This is the vessel of a laboratory carboy that stands at a bench edge and drains by gravity through a screwed-on spigot.

- Hold 10 L below the neck, with the contents visible. Show the first five litres and the first five US quarts drawn, from a full mark at 2.5 gallons.
- Neck: bore 66 mm, male thread 89 × 6.35 mm, one start, at least three turns, and a flat sealing rim. The lid stands 12.5 mm above the rim and reaches 57.5 mm below it; its thread starts 6 mm above its lower edge.
- Outlet: horizontal male thread 28.6 × 2.12 mm near the base. Its flat end face seats a 24 mm sealing ring; its hole takes an 18.2 mm nose, 10 mm deep.
- From that face, a 34.5 mm nut reaches 11 mm back, and the spigot's lever sweeps 100 mm forward.
- Limits: diameter 280 mm, height with lid 440 mm, depth with spigot 360 mm, mass 1.2 kg.
- Liquids to 100 °C; empty, steam at 121 °C.
- 20,000 a year.

The vessel must be clear and stand 121 °C, so I use polycarbonate, extrusion-blown in a mould of two halves. At 253 mm diameter a litre is 20.8 mm of level, which sets the tick spacing. The 2.8 mm wall keeps the mass near 1.0 kg.

A flat recess 78 mm from the axis takes the outlet. With its face at 100 mm, the lever ends at 200 mm, and the depth is 326.5 mm. On the round wall it would be 375 mm.

The boss is pinched round a side pin, since two walls of the parison can't fill 28.6 mm. It is then faced by 1 mm to clear the seam off the seal's seat, which leaves 16 mm solid round the hole, and the hole is drilled out to 18.5 mm. The mouth is bored and its rim faced and chamfered.

The mould parts through neck and boss. The base is therefore arched along the pull, since a dome would lock, and a 1.5 mm channel lifts the pinch seam off the bench. The ticks run out along the pull too. Heel and shoulder have 44 mm radii, so the wall blows evenly. A raised band runs down the front of the neck.

CAD program (CadQuery, mm):

```python
"""Body, from the middle of its base, with the outlet towards -Y."""

import cadquery as cq
from math import pi, radians, sqrt, tan

DRAFT = 1  # degrees
BODY_D, HEIGHT, HEEL_R = 253, 394, 44
WALL = 2.8
ARCH_W, ARCH_HIGH = 110, 2.5  # the base is pushed up as an arch along the mould's pull, not as a dome
SEAM_W, SEAM_HIGH = 26, 1.5  # a channel across the base keeps the pinch seam off the bench
SHOULDER_Z, SHOULDER_SLOPE, SHOULDER_R = 257, 15, 44
NECK_FOOT_D, NECK_TOP_D, NECK_R = 115, 112, 18
LEDGE_Z, LEDGE_R = 320, 6
NECK_THREAD, NECK_PITCH, NECK_TURNS, MOUTH_D = 89, 6.35, 3, 66  # 83B neck: bore, and a buttress thread that the blown wall follows
MOUTH_STOCK, MOUTH_DEEP, RIM_BREAK = 0.3, 30, 0.4  # the mouth is bored, and its rim faced and chamfered
LIP_D = MOUTH_D + 2 * (WALL - MOUTH_STOCK)
BAND_R, BAND_HIGH = 13, 4
FLAT_Y, FLAT_TOP, RECESS_SLOPE, RECESS_R = -78, 58, 27, 8
BOSS_Z, BOSS_ROOT_R = 32, 7
BOSS_THREAD = 28.6
BOSS_END, BOSS_END_R, BOSS_HOLE, BOSS_FACING = -100, 3, 18.5, 1  # facing takes the pinch seam off the seal's seat
BOSS_SOLID = 16  # for this length the boss is pinched solid round a side pin
ZERO_Z = 213  # the scales count down from the full mark, 2.5 gallons
TICKS, TICK_W, TICK_DEEP, TICK_FROM, TICK_SHORT, TICK_LONG = 6, 1.2, 0.4, 5, 18, 35
LITRE = 1e6 / (pi * (BODY_D / 2 - WALL) ** 2)  # mm of level
QUART = 0.946 * LITRE
CAP_H = 64
DISH_DEEP = 1
PEG_H = 6
CAP_WALL, CAP_LEAD = 3, 6  # wall, and the plain mouth below the thread
GASKET_T = 3
GASKET_SQUEEZE = 0.5
CAP_Z = HEIGHT - PEG_H - CAP_H
ROOF = CAP_H - DISH_DEEP - CAP_WALL
MOUTH_Z = CAP_Z + ROOF - GASKET_T + GASKET_SQUEEZE
THREAD_Z = CAP_Z + CAP_LEAD
THREAD_TOP = THREAD_Z + NECK_TURNS * NECK_PITCH


def lean(length, angle=DRAFT):
    return length * tan(radians(angle))


def arc_radius(wide, high):
    return (wide**2 / 4 + high**2) / (2 * high)


def fillet_ends(before, corner, after, radius):
    """The points where a fillet leaves one line and meets the next."""
    back, ahead = (before - corner).normalized(), (after - corner).normalized()
    reach = radius / tan(back.getAngle(ahead) / 2)
    return corner + back * reach, corner + ahead * reach


def vessel():
    """The outside of the body with its neck still closed, and the room inside it."""
    r, lip_r, top = BODY_D / 2, LIP_D / 2, MOUTH_Z + 2 * WALL
    neck_z = SHOULDER_Z + lean(r - NECK_FOOT_D / 2, SHOULDER_SLOPE)
    corners = [  # radius, height, fillet
        (r, 0, HEEL_R),
        (r, SHOULDER_Z, SHOULDER_R),
        (NECK_FOOT_D / 2, neck_z, NECK_R),
        (NECK_TOP_D / 2, LEDGE_Z, LEDGE_R),
        (NECK_THREAD / 2, LEDGE_Z, WALL),
        (NECK_THREAD / 2, THREAD_TOP - 2, 1.5 * WALL),  # the thread runs out in this cone, which ends inside its root
        (lip_r, THREAD_TOP + 6, 2 * WALL),
    ]
    half = cq.Sketch().polygon([(0, 0), *[corner[:2] for corner in corners], (lip_r, top), (0, top), (0, 0)])
    for x, z, radius in corners:
        half = half.vertices(cq.selectors.NearestToPointSelector((x, z, 0))).fillet(radius).reset()
    outside = cq.Workplane("XZ").placeSketch(half).revolve(360, (0, 0, 0), (0, 1, 0))

    # recess for the spigot
    recess = (
        cq.Sketch()
        .polygon(
            [
                (FLAT_Y, FLAT_TOP),
                (FLAT_Y - r, FLAT_TOP + lean(r, RECESS_SLOPE)),
                (FLAT_Y - r, -1),
                (FLAT_Y, -1),
                (FLAT_Y, FLAT_TOP),
            ]
        )
        .vertices(cq.selectors.NearestToPointSelector((FLAT_Y, FLAT_TOP, 0)))
        .fillet(2 * RECESS_R)
        .reset()
    )
    outside = (
        outside.cut(cq.Workplane("YZ", origin=(-BODY_D, 0, 0)).placeSketch(recess).extrude(2 * BODY_D))
        .edges(cq.selectors.NearestToPointSelector((0, FLAT_Y, 0)))
        .fillet(RECESS_R)
    )

    # threaded boss
    boss = cq.Workplane("XZ", origin=(0, FLAT_Y, BOSS_Z)).circle(BOSS_THREAD / 2).extrude(FLAT_Y - BOSS_END + BOSS_FACING)
    outside = (
        outside.union(boss)
        .edges(cq.selectors.NearestToPointSelector((0, FLAT_Y, BOSS_Z)))
        .fillet(BOSS_ROOT_R)
        .edges(cq.selectors.NearestToPointSelector((0, BOSS_END - BOSS_FACING, BOSS_Z)))
        .fillet(BOSS_END_R)
    )

    # the room is bounded by the inner, smaller shell of the hollow body
    shells = outside.solids().shell(-WALL, kind="intersection").shells().vals()
    room = cq.Workplane(obj=cq.Solid.makeSolid(min(shells, key=lambda shell: shell.Area())))
    room = room.cut(
        cq.Workplane("XZ", origin=(0, BOSS_END + BOSS_SOLID, BOSS_Z)).circle(BOSS_THREAD / 2).extrude(BOSS_SOLID)
    )

    # a raised band runs down the neck and sinks into the shoulder; the base is arched, and channelled along its seam
    sunk = BAND_R - BAND_HIGH
    ledge = cq.Vector(sunk - NECK_TOP_D / 2, LEDGE_Z - 1)
    neck = cq.Vector(sunk - NECK_FOOT_D / 2, neck_z - lean(sunk, 45 - SHOULDER_SLOPE / 2))
    shoulder = cq.Vector(BAND_R + 1 - r, SHOULDER_Z - 6)
    foot = cq.Vector(BAND_R + 1 - r, ZERO_Z)
    neck_from, neck_to = fillet_ends(ledge, neck, shoulder, NECK_R + sunk)
    shoulder_from, shoulder_to = fillet_ends(neck, shoulder, foot, SHOULDER_R - BAND_R)
    down = (neck - ledge).normalized()
    solids = []
    for solid, inset in ((outside, 0), (room, WALL)):
        start = ledge + down * (inset + 0.1)
        path = (
            cq.Workplane("YZ")
            .moveTo(start.x, start.y)
            .lineTo(neck_from.x, neck_from.y)
            .tangentArcPoint(neck_to, relative=False)
            .lineTo(shoulder_from.x, shoulder_from.y)
            .tangentArcPoint(shoulder_to, relative=False)
            .lineTo(foot.x, foot.y)
        )
        banded = (
            cq.Workplane(cq.Plane((0, start.x, start.y), normal=(0, down.x, down.y)))
            .circle(BAND_R - inset)
            .sweep(path)
            .faces(">Z")
            .edges()
            .fillet(LEDGE_R - inset)
            .union(solid)
        )
        for wide, high, plane in ((ARCH_W, ARCH_HIGH, "YZ"), (SEAM_W, SEAM_HIGH, "XZ")):
            radius = arc_radius(wide, high)
            banded = banded.cut(cq.Workplane(plane, origin=(0, 0, high - radius)).cylinder(BODY_D, radius + inset))
        solids.append(banded)
    return solids


def make_ticks():
    """What the mould sinks into the wall: quarts on the left, litres on the right."""
    floor_r = BODY_D / 2 - TICK_DEEP
    places = []
    for side, step, unit in ((-1, QUART, 4), (1, LITRE, 5)):
        for k in range(TICKS):
            reach = TICK_SHORT if k % unit else TICK_LONG
            places.append((side * (TICK_FROM + TICK_LONG), -sqrt(floor_r**2 - reach**2) - TICK_LONG, ZERO_Z - k * step))
    return (
        cq.Workplane("XY")
        .pushPoints(places)
        .box(2 * TICK_LONG, TICK_LONG, TICK_W, centered=(True, False, True))  # runs out along the mould's pull
        .cut(cq.Workplane("XY").circle(floor_r).extrude(HEIGHT))
    )


outside, room = vessel()
result = (
    outside.cut(room)
    .cut(make_ticks())
    .cut(cq.Workplane("XY", origin=(0, 0, MOUTH_Z)).circle(BODY_D / 2).extrude(HEIGHT))
    .copyWorkplane(cq.Workplane("XY", origin=(0, 0, MOUTH_Z)))
    .hole(MOUTH_D, MOUTH_DEEP)
    .faces(">Z")
    .edges()
    .chamfer(RIM_BREAK)
    .copyWorkplane(cq.Workplane("XZ", origin=(0, BOSS_END - BOSS_FACING, BOSS_Z)))
    .cboreHole(BOSS_HOLE, BOSS_THREAD, BOSS_FACING, BOSS_SOLID + WALL)
)
```
